- Keeps two free-running chain sprockets apart on a fixed 25 mm shaft in a robot's elbow.
- Datum: the middle between the sprockets. Their hub faces lie at 18.8 mm to each side.
- Against each hub lies a thrust washer, 26 × 44 × 1.5 mm. The spacer goes between the two washers.
- Each hub's face is a ring from 33 to 51 mm diameter.
- The stack needs about 0.2 mm of end play in all, so that both sprockets turn freely.
- Side load is slight, from chains running a little out of line. Oily surroundings.
- One per robot, 200 robots a year.

Between the hub faces there are 37.6 mm. Two washers take 3 mm and the play 0.2 mm, which leaves a sleeve 34.4 mm long. That length is the only size that needs care.

The 25.1 mm bore slides over the shaft without a fit to grind. The outside is 33 mm, so the end face backs each washer from its 26 mm inner edge to 32.4 mm, close to where the hub's ring begins. Under the slight side load the washer bridges the 0.3 mm step between them.

It is turned from C45 bar and blackened, which is enough in an oily housing. Both outer edges have a 0.3 mm chamfer.

CAD program (FreeCAD, mm):

```python
"""Sprocket spacer. Z runs along the shaft from one end face; the middle between the sprockets lies at z = 17.2."""

import FreeCAD as App
import Part
from FreeCAD import Vector

ELBOW_PLANE = {4: 53, 5: 23, 6: -23}
TWIN_HUB, THRUST_T = 4.2, 1.5

outer = 33
bore = 25.1
length = ELBOW_PLANE[5] - ELBOW_PLANE[6] - 2 * (TWIN_HUB + THRUST_T + 0.1)
edge = 0.3

body = Part.makeCylinder(outer / 2, length)
rims = [e for e in body.Edges if isinstance(e.Curve, Part.Circle)]
body = body.makeChamfer(edge, rims)

result = body.cut(Part.makeCylinder(bore / 2, length + 2, Vector(0, 0, -1)))
Part.show(result)
```
